A robot's track is tightened by a nut on a 16 mm rod that runs parallel to a side plate 8 mm thick, with its axis 11 mm from the plate; this piece holds the rod's fixed end against a push of up to 2 kN and must keep the rod from turning with the nut. The plate has two 5.5 mm holes on a line 21 mm from the rod's axis, on the side away from the track, at 3 mm behind and 17 mm ahead of the rod's end. The track's lugs pass 20 mm from the axis on the other side, upper and lower rods are mirrored, and twelve pieces are needed a year in mud and grit.

The push should go straight into metal, so the rod stands in a blind hole 25 mm deep and bears on an 11 mm floor. At 2 kN that is only 10 MPa. The hole is 16.25 mm, loose enough to fit by hand with grit about.

The block is 39 × 22 × 36 mm. Its faces lie 11 mm either side of the axis, so either one can sit on the plate. The two M5 threads run right through, and one piece therefore serves upper and lower rods. Toward the track it ends 11 mm from the axis, 9 mm clear of the lugs.

The screws lie 21 mm aside, so the push also twists the block. With 20 mm between them each takes 2,000 × 21 / 20 = 2.1 kN across and 1 kN along, which M5 carries. A third M5 thread, square to the rod, takes a set screw that stops it turning.

It is milled from 6061, which these low stresses allow.

CAD program (CadQuery, mm):

```python
"""Rod seat. The rod's end bears on the floor of its hole, and a set screw keeps it from turning with the nut.
The origin is on the rod's axis, 7 ahead of the rod's end; z runs along the rod from that end, and x toward the track."""

import cadquery as cq

LEAD_IN = 0.5
PIN_D = 16
ROD_SINK = 11
ROD_START = 143
LUG_XS, LUG_HALF, LUG_HOLES = (150, 497, 672), 18, [(-21, -10), (-21, 10)]

lug = (
    cq.Workplane("XY", origin=(-28, 0, 0))
    .box(28 + ROD_SINK, 2 * ROD_SINK, 2 * LUG_HALF, centered=(False, True, True))
    .edges("|Z and <X").fillet(3)
    .edges("|Z and >X").fillet(8)
)

# A bore with a lead-in at its mouth.
lug = (
    lug.faces(">Z").workplane(origin=(0, 0, 0))
    .cskHole(PIN_D + 0.25, PIN_D + 0.25 + 2 * LEAD_IN, 90, depth=LUG_HALF - (ROD_START - LUG_XS[0]))
)

lug = lug.cut(cq.Workplane("XZ").pushPoints(LUG_HOLES).circle(5 / 2).extrude(ROD_SINK, both=True))
lug = lug.cut(cq.Workplane("YZ").circle(5 / 2).extrude(-28))

result = lug
```
